- Grips five lines where they pass through the wall of a robot's arm, so that bending at the next joint never pulls on a plug.
- Lines: three of 8 mm diameter (one cable, two air tubes), one cable of 7 mm and one of 6 mm.
- The cables' plugs are already fitted, and are larger than the cables.
- Wall: an opening of 34 mm diameter, the datum, with two M5 threads 29 mm to either side of its centre.
- Flat seat round the opening: 80 mm along the threads, 48 mm across.
- The lines move with every cycle, two shifts a day; some dust and grease.
- Needed: 900 a year.

The grommet has to hold the lines without cutting them, so it is made of polyurethane, 95 Shore A. It is milled and drilled from plate, 12 mm thick, which spares a mould.

Each hole is 0.3 mm smaller than its line: 7.7, 6.7 and 5.7 mm. The five centres lie evenly on a 20 mm circle. That leaves 4 mm of rubber between the two closest holes, and keeps every line at least 3 mm inside the edge of the 34 mm opening.

As the plugs can't pass these holes, the fitter slits the pad with a knife from each hole to the rim and lays it round the lines. Two M5 screws then hold it on the wall.

The outline, 76 × 44 mm with 4 mm corners, stays inside the seat and leaves room round the screw holes.

The part in CadQuery (millimetres):

```python
"""Arm grommet."""

import math
import cadquery as cq

CLEARANCE = {3: 3.4, 4: 4.5, 5: 5.5, 6: 6.6, 8: 9, 10: 11, 12: 13.5, 16: 17.5}


def polar(r, angle):
    return r * math.cos(math.radians(angle)), r * math.sin(math.radians(angle))


def ring(pcd, count, first=0):
    return [polar(pcd / 2, first + 360 * k / count) for k in range(count)]


GROMMET_T, CABLE_GRIP = 12, 0.3
ARM_GROMMET = (44, 76, GROMMET_T)
ARM_GROMMET_BOLTS = (5, [(0, -29), (0, 29)])

LEADS = {"J4 power": 8, "J4 encoder": 7, "tool": 6, "air 1": 8, "air 2": 8}
WRIST_LINES = dict(zip(LEADS, ring(20, 5)))  # and the place of each in an arm's grommet

size, points = ARM_GROMMET_BOLTS
result = (
    cq.Workplane("XY")
    .box(*ARM_GROMMET, centered=(True, True, False))
    .edges("|Z")
    .fillet(4)
    .faces(">Z")
    .workplane()
    .pushPoints(points)
    .hole(CLEARANCE[size])
)

for name, point in WRIST_LINES.items():
    result = result.faces(">Z").workplane().pushPoints([point]).hole(LEADS[name] - CABLE_GRIP)
```
